Four wheels a year have to be fixed to the output spindles of drill gearmotors. This part joins the spindle to the wheel's rim.

Datum: the spindle's shoulder, measured outward, in mm.

- The shoulder is 12 across. Beyond it the spindle is threaded 3/8-24 UNF, right-hand, for 15. Its end has an M5 left-hand thread for a locking screw with an 11.8 flanged head.
- The aluminium rim has a web from 3 to 10, with a bore of 15. Its inner face is flat only out to a diameter of 21.
- Outside the web there is an open dish, 43.5 across and 20 deep.
- Torque is 1.5 N m in both directions, with frequent reversals.
- A side knock pushes the wheel inward with 300 N.
- The wheel must come off for service.

Reversing torque would unscrew a plain threaded hub, so the left-hand screw has to clamp it. The hub is 16 mm long against 15 mm of spindle thread; the screw's head therefore lands on the hub and not on the spindle.

A flange 20 mm across and 3 mm thick sets the web at its place and stays on the flat part. It also passes the 300 N knock to the spindle's shoulder, at about 300 / 42 = 7 MPa.

The seat is 15.06 mm in a 15 mm bore, and knurled. At 1.5 N m the rim pulls on it with 1.5 / 0.0075 = 200 N, which a press fit 7 mm long holds easily.

It is turned from 6061 bar and tapped right through in the same chucking, so thread and seat run true. The wall over the thread is 2.8 mm. Chamfers of 0.5 mm lead it into the rim.

The model, in CadQuery:

```python
"""Hub."""

import cadquery as cq

HUB_D, HUB_L = 15, 16
HUB_PRESS, HUB_FLANGE_D, HUB_FLANGE_T = 0.06, 20, 3  # the seat is knurled too
LEAD_IN = 0.5  # chamfer on seats and spigots
UNF_D = 9.525

hub = (
    cq.Workplane("XY")
    .circle(HUB_FLANGE_D / 2)
    .extrude(HUB_FLANGE_T)
    .faces(">Z")
    .workplane()
    .circle((HUB_D + HUB_PRESS) / 2)
    .extrude(HUB_L - HUB_FLANGE_T)
    .faces("<Z or >Z")
    .edges()
    .chamfer(LEAD_IN)
    .faces(">Z")
    .workplane()
    .hole(UNF_D)
)

result = hub
```
